One of four identical pieces that form a survey drone's round hull. They meet on upright planes 45° either side of the arm. Datum: the hull's axis and underside, x out along the arm.

- Arm hinge: flat face at x = 276, centred 83 up, with a 27 mm spigot, a 4 mm dowel 24 above centre, and M4 screws 18 to each side and 20 above and below. The arm lifts with 78 N, 340 mm beyond this face. Its cables pass through the centre.
- Arm latch: two M4 screws at x = 256 and 268, 83 up, on a side face at y = -30.
- Belly plate, 240 across, and posts: M4 at (78, ±47), (93, ±62), (86, 0) and (104, 0).
- Dome: 434 rim, on a gasket 123 up. Its catches turn under a ledge at the seams, 184 from the axis.
- The pieces must align without adjustment.
- Rain outside, electronics inside. Their barometer needs air, through two 3 mm porous plugs, 13° either side of the arm and 116 up.
- 800 a year.

The piece is a thin shell about 307 × 222 × 128 mm. Milled from solid it would start as a 24 kg block, so I cast it in A356 by investment casting, with 2 mm walls, and machine only the joints.

The bowl blends into an oval stub, 56 × 66 mm, on a 40 mm radius. Thrust bends the stub's end by 78 × 0.34 = 27 N m, which pulls about 240 N on each lower hinge screw. Bosses 16 mm long give those screws deep threads. All pads and bosses run out along the stub, so that the core draws that way. The floor is 6 mm thick at its threads.

Each seam has a countersunk M4 screw in a tangential pocket, a ring dowel round it and a 3 mm pin in the floor. One seam has the dowels' seats and the other their sockets, so four identical pieces close the ring. A 5 mm lip on the rim keeps the dome's gasket in place.

The seams are only 2 mm wide over most of their length, and the holes for the hinge's dowel and for the hinge's and latch's screws open into the hull: between bare metal, rain would creep in. So I bed the seams and the hinge's face in neutral-cure silicone, which doesn't corrode the aluminium or the electronics, as they are screwed together, and drive the hinge's and latch's screws wet with it. The surplus squeezes out, and the dowels still set the position. The lug round the seam screw's pocket reaches 2 mm below it, a full wall; if it ended 1 mm higher, only half of that would be left.

The model, in build123d:

```python
"""Body quarter. z = 0 is the ground under the drone; the hull's underside is at z = 390."""

import math
from functools import cache
from build123d import *

CUT = Mode.SUBTRACT
X, Y, Z = Vector(1, 0, 0), Vector(0, 1, 0), Vector(0, 0, 1)
CLEAR = {3: 3.4, 4: 4.5}
SINK_D = 9
PITCH = {3: 0.5, 4: 0.7, 5: 0.8, 6: 1}
LEAD_IN = 0.5  # the chamfer on the bore for the hinge's spigot and on the rim's lip
DOWEL_L, DOWEL_FIT = 8, 0.03  # every locating dowel stands half in each piece: its seat is reamed this much under size, its socket over
BODY_R, BODY_WALL, BELLY_Z, RIM_Z, BILGE_R = 217, 2, 390, 513, 105
RIM_IN_R, LIP_R, LIP_H, FLOOR_IN_R = 200, 212, 5, 76  # flange, locating lip and floor opening
STUB_W, STUB_H, STUB_BLEND, STUB_END = 56, 66, 40, 4
HINGE_R, HINGE_Z = 286, 473  # where the arm's hinge opens, 10 beyond the stub's face
LEAF_SCREWS = [(y, z) for y in (-18, 18) for z in (-20, 20)]
BOSS_D, BOSS_L = 10.5, 16
SEAM_R, SEAM_Z, SEAM_GRIP, SEAM_POCKET, SEAM_RUN, SEAM_LUG, SEAM_THREAD = 212.5, 505, 11, 11, 57, 12, 15.5
DIMPLE_Z, DIMPLE_ANGLE = 506, 13
PAD_T, PAD_W = 6, 10  # tapped pads on the floor
SEAM_DOWELS = [(6, SEAM_R, SEAM_Z), (3, 91, BELLY_Z + PAD_T / 2)]  # diameter, radius, height: a ring round the seam screw and a pin in the floor
FLOOR_ALONG, FLOOR_ASIDE = (88, 110), 22  # belly screws, along each seam and beside it
FLOOR_SCREWS = [((a + FLOOR_ASIDE) / math.sqrt(2), s * (a - FLOOR_ASIDE) / math.sqrt(2)) for a in FLOOR_ALONG for s in (-1, 1)]
CARRIER_POST_R, DECK_POST_R = 86, 104
CATCH_R = 184
GUSSET_R = 170
KEEPER = (13, 5)
INNER_T = 10
CLOCK_D = 4
LEAF_CLOCK_Z = 24
PILOT_D = 27
LATCH_PAD_Y = -30
LATCH_SCREWS = (-30, -18)
BASE_H = 30
STUB_R = HINGE_R - INNER_T


def peg(d, start, way, length, mode=Mode.ADD):
    """A cylinder from start along way, added to the piece being built."""
    add(Solid.make_cylinder(d / 2, length, Plane(origin=start, z_dir=way)), mode=mode)


def hole(d, start, way, length):
    peg(d, start, way, length, CUT)


def tapped(d, start, way, length):
    """A blind thread, and the tapping hole three pitches deeper."""
    hole(d, start, way, length)
    hole(d - PITCH[d], start, way, length + 3 * PITCH[d])


def reamed(d, start, way):
    """A blind hole for half a dowel, and the drilled hole under it."""
    hole(d, start, way, DOWEL_L / 2 + 0.5)
    r, deep = round(d - 0.2, 1) / 2, DOWEL_L / 2 + 1
    add(Plane(origin=start, z_dir=way) * lathe([(0, 0), (r, 0), (r, deep), (0, deep + r * math.tan(math.radians(20)))]), mode=CUT)


def countersunk(length):
    """The hole for an ISO 10642 M4 screw, down from z = 0."""
    return lathe([(0, 0), (SINK_D / 2, 0), (CLEAR[4] / 2, (CLEAR[4] - SINK_D) / 2), (CLEAR[4] / 2, -length), (0, -length)])


def mouth(d, start, way, size=LEAD_IN):
    """The lead-in of a bore."""
    add(Solid.make_cone(d / 2 + size, d / 2, size, Plane(origin=start, z_dir=way)), mode=CUT)


def slab(xs, ys, zs, mode=Mode.ADD):
    """A box between the given limits, added to the piece being built."""
    (x0, x1), (y0, y1), (z0, z1) = sorted(xs), sorted(ys), sorted(zs)
    add(Solid.make_box(x1 - x0, y1 - y0, z1 - z0, Plane((x0, y0, z0))), mode=mode)


def both(half):
    return -half, half


def lathe(points):
    """The solid of revolution about z of an outline of (radius, z)."""
    with BuildPart() as part:
        with BuildSketch(Plane.XZ):
            with BuildLine():
                Polyline(*points, close=True)
            make_face()
        revolve(axis=Axis.Z)
    return part.part


def outline(points, radius=0, inset=0):
    """A polygon, drawn in by inset, with its corners rounded."""
    with BuildSketch() as sketch:
        with BuildLine():
            Polyline(*points, close=True)
        make_face()
        if inset:
            offset(amount=-inset, kind=Kind.INTERSECTION)
        if radius:
            fillet(sketch.vertices(), radius)
    return sketch.sketch


def sector(z0, z1, stock=0, reach=500):
    """The quarter of space that one casting takes, with stock on both seams."""
    with BuildPart() as part:
        with BuildSketch(Plane.XY.offset(z0)), Locations((-stock * math.sqrt(2), 0)):
            add(outline([(0, 0), (reach, -reach), (reach, reach)]))
        extrude(amount=z1 - z0)
    return part.part


def bowl(wall):
    """The bowl with one stub blended into it, drawn in by wall, and still higher than the rim."""
    flat, tall = BODY_R - BILGE_R, RIM_Z + 60
    with BuildPart() as part:
        with BuildSketch(Plane.XZ.rotated((0, 0, -60))):
            with BuildLine():
                bilge = RadiusArc((flat, BELLY_Z + wall), (BODY_R - wall, BELLY_Z + BILGE_R), wall - BILGE_R)
                Polyline(bilge @ 1, (BODY_R - wall, tall), (0, tall), (0, BELLY_Z + wall), bilge @ 0)
            make_face()
        revolve(axis=Axis.Z, revolution_arc=120)
        with BuildSketch(Plane.YZ.offset(BODY_R - 60)):
            with Locations((0, HINGE_Z)):
                Ellipse(STUB_H / 2 - wall, STUB_W / 2 - wall, rotation=90)
        extrude(amount=STUB_R - BODY_R + 60 - (STUB_END if wall else 0))
        fillet([e for e in part.edges() if e.geom_type == GeomType.BSPLINE and e.center().X < BODY_R + 1], STUB_BLEND + wall)
    return part.part


@cache
def quarter_outside(stock=0):
    with BuildPart() as part:
        add(bowl(0))
        for y, z in LEAF_SCREWS:
            peg(BOSS_D, (BODY_R - 30, y, HINGE_Z + z), X, STUB_R - BODY_R + 30)
        slab((BODY_R - 10, STUB_R), (LATCH_PAD_Y, -10), (HINGE_Z - BASE_H / 2, HINGE_Z + BASE_H / 2))
        slab((0, 400), both(400), (RIM_Z, 700), CUT)
        add(lathe([(0, RIM_Z), (LIP_R + 0.5, RIM_Z), (LIP_R, RIM_Z + 0.5), (LIP_R, RIM_Z + LIP_H - LEAD_IN), (LIP_R - LEAD_IN, RIM_Z + LIP_H), (0, RIM_Z + LIP_H)]))
        add(sector(0, 700, stock), mode=Mode.INTERSECT)
    return part.part


@cache
def quarter_room():
    """What the core leaves hollow. Every pad and boss runs out along the stub, the way that the core is drawn."""
    with BuildPart() as part:
        add(bowl(BODY_WALL))
        slab((0, 400), both(400), (RIM_Z - BODY_WALL, 700), CUT)
        for y, z in LEAF_SCREWS:
            hole(BOSS_D - 1.5, (STUB_R - BOSS_L, y, HINGE_Z + z), X, BOSS_L)
        slab((HINGE_R + LATCH_SCREWS[0] - 6, STUB_R), (LATCH_PAD_Y - 5, LATCH_PAD_Y + 7), (HINGE_Z - 4, HINGE_Z + 4), CUT)
        for x, y in [*FLOOR_SCREWS[:2], *((0, y) for _, y in FLOOR_SCREWS[2:]), (CARRIER_POST_R, 0)]:  # the outer two begin at the seams, for the dowels
            slab((x - PAD_W / 2, BODY_R), (y - PAD_W / 2, y + PAD_W / 2), (BELLY_Z, BELLY_Z + PAD_T), CUT)
        for turn in both(45):
            add(Rot(0, 0, turn) * Solid.make_box(20, 200, 20, Plane((BODY_R - SEAM_LUG, -100, SEAM_Z - SEAM_POCKET / 2 - BODY_WALL))), mode=CUT)
        peg(2 * FLOOR_IN_R, (0, 0, BELLY_Z - 1), Z, 10)
        peg(2 * RIM_IN_R, (0, 0, RIM_Z - 4), Z, 5)
        for side in both(1):
            slab((0, BODY_R), (side * GUSSET_R / math.sqrt(2), side * BODY_R), (RIM_Z - BODY_WALL, RIM_Z), CUT)
        add(lathe([(0, RIM_Z), (LIP_R - BODY_WALL - 0.8, RIM_Z), (LIP_R - BODY_WALL, RIM_Z + 0.8), (LIP_R - BODY_WALL, RIM_Z + LIP_H + 1), (0, RIM_Z + LIP_H + 1)]))
        peg(PILOT_D - 2, (STUB_R - 10, 0, HINGE_Z), X, 11)
    return part.part


def seam_point(side, along=0):
    """The seam screw's axis at the seam on that side, moved along the anticlockwise tangent."""
    return Vector(SEAM_R, along, SEAM_Z).rotate(Axis.Z, 45 * side)


def seam_dowels(side):
    """Diameter, mouth and way of each dowel's hole in the seam on that side: seats on side 1, sockets on side -1."""
    return [(d - side * DOWEL_FIT, Vector(r, 0, z).rotate(Axis.Z, 45 * side), (Y * -side).rotate(Axis.Z, 45 * side)) for d, r, z in SEAM_DOWELS]


def dimples():
    return [(Vector(BODY_R + 1, 0, DIMPLE_Z).rotate(Axis.Z, a), -X.rotate(Axis.Z, a)) for a in both(DIMPLE_ANGLE)]


@cache
def make_body_quarter():
    with BuildPart() as part:
        add(quarter_outside())
        add(quarter_room(), mode=CUT)
        hole(PILOT_D, (STUB_R, 0, HINGE_Z), -X, STUB_END + 1)
        mouth(PILOT_D, (STUB_R, 0, HINGE_Z), -X)
        hole(CLOCK_D + DOWEL_FIT, (STUB_R, 0, HINGE_Z + LEAF_CLOCK_Z), -X, STUB_END + 1)  # opens into the hull: this face is bedded in sealant, like the seams
        for y, z in LEAF_SCREWS:
            hole(4, (STUB_R, y, HINGE_Z + z), -X, BOSS_L + 0.5)
        for x in LATCH_SCREWS:
            hole(4, (HINGE_R + x, LATCH_PAD_Y - 1, HINGE_Z), Y, 10)
        for x, y in [*FLOOR_SCREWS, (CARRIER_POST_R, 0), (DECK_POST_R, 0)]:
            hole(4, (x, y, BELLY_Z - 1), Z, PAD_T + 2)
        with Locations(Plane(origin=seam_point(-1, SEAM_GRIP), z_dir=Y.rotate(Axis.Z, -45))):
            add(lathe([(0, -0.3 * SEAM_POCKET), (SEAM_POCKET / 2, 0), (SEAM_POCKET / 2, SEAM_RUN), (0, SEAM_RUN)]), mode=CUT)
            add(countersunk(SEAM_GRIP + 1), mode=CUT)
        tapped(4, seam_point(1), -Y.rotate(Axis.Z, 45), SEAM_THREAD)
        for d, start, way in seam_dowels(1) + seam_dowels(-1):
            reamed(d, start, way)
        for start, way in dimples():  # vents for the barometer, each behind a porous plug
            hole(3, start - way * 12, way, 18)
        with BuildSketch(Plane.XY.offset(RIM_Z)), PolarLocations(CATCH_R, 2, -45, 180):  # half a keeper slot in each seam
            SlotOverall(*KEEPER)
        extrude(amount=-BODY_WALL, mode=CUT)
    return part.part


result = make_body_quarter()
```
